At the rear of each sloping tail panel on a drone swings a control surface. This part is its front and underside. Datum: the hinge axis, which lies on the panel's upper surface.

- Travel: 25° up and down.
- The fixed panel ends in a flat face just ahead of the axis and is 11.6 mm thick there. The control surface continues its lines to a trailing edge 63 mm aft; the upper line falls 5° toward the chord plane.
- A flat sheet, 0.3 mm thick, closes the top. A foam core and two end ribs fill the inside. All are bonded.
- Length available: 500 mm, between a horn plate and a fixed fitting.
- Hinge moment from the air: up to 0.2 N m.
- It sits far behind the centre of gravity, so keep it light.
- 200 a year, for left and right.

Swinging down is what shapes this part. With the hinge on the top surface, the lower front edge moves forward into the fixed panel. So the front face leans back 32° from square to the top: 25° for travel, 5° for the slope of the top and 2° to spare.

From there the section is a plain V, about 10 mm deep at its keel, with a straight flank to the trailing edge. It is the same along its whole length and symmetrical end for end, so one mould serves left and right.

I form it from 0.3 mm polycarbonate. The core and the top sheet turn it into a closed box, which takes the small twisting load, so more thickness would only add weight at the tail. At 498 mm it leaves a running gap of nearly 2 mm at the fixed fitting.

CAD program (build123d, mm):

```python
"""Ruddervator shell."""

import math
from collections import namedtuple
from build123d import *

SKIN = 0.3
GLUE = 0.1
HINGE_GAP = 0.3
TOP_SHEET = 0.3
RUDDERVATOR_TRAVEL = 25
HORN_THICK = 2
SERVO_REACH = 11  # from the middle of the horn plate to the near end of the fixed panel
BOOM_X = 500
TAIL_SLOPE = 34
TAIL_NOSE = 125
TAIL_AFT = 63
TAIL_HIGH = 5.8
APEX_R = 40
APEX_STUB = 14
TAIL_FOOT = 72
TAIL_TOP = BOOM_X / math.cos(math.radians(TAIL_SLOPE)) - APEX_R * math.tan(math.radians(TAIL_SLOPE)) - APEX_STUB
TAIL_LONG = TAIL_TOP - TAIL_FOOT
RUDDERVATOR_LONG = TAIL_LONG + SERVO_REACH - 1
Foil = namedtuple("Foil", "nose hinge tail high slope under sweep", defaults=(0,))
TAIL_FOIL = Foil(TAIL_NOSE, 0, -TAIL_AFT, TAIL_HIGH, (TAIL_HIGH - TOP_SHEET) / TAIL_AFT, 1)


def vee(chord, depth, bevel, inset=0.0, top=-TOP_SHEET - 1.5 * GLUE):
    """Front, keel and trailing corner (y, z) of a control surface under its flat top. The bevel leaves room to swing down."""
    rim, front = -TOP_SHEET - 1.5 * GLUE, math.tan(math.radians(bevel))
    back = (chord - HINGE_GAP) / (depth + rim) - front
    a, c = -HINGE_GAP - inset * math.hypot(1, front), -chord + inset * math.hypot(1, back)
    keel = (c - a) / (front + back)
    return [(a + front * (top - rim), top), (a + front * keel, rim + keel), (c - back * (top - rim), top)]


def ruddervator_vee(*args):
    return vee(TAIL_AFT, 1.8 * TAIL_HIGH, RUDDERVATOR_TRAVEL + math.degrees(math.atan(TAIL_FOIL.slope)) + 2, *args)


def polygon(x, points):
    return Wire.make_polygon([(x, y, z) for y, z in points])


half = RUDDERVATOR_LONG / 2 - HORN_THICK / 2
with BuildPart() as part:
    extrude(Face(polygon(-half, ruddervator_vee() + ruddervator_vee(SKIN)[::-1])), 2 * half, dir=(1, 0, 0))

result = part.part
```
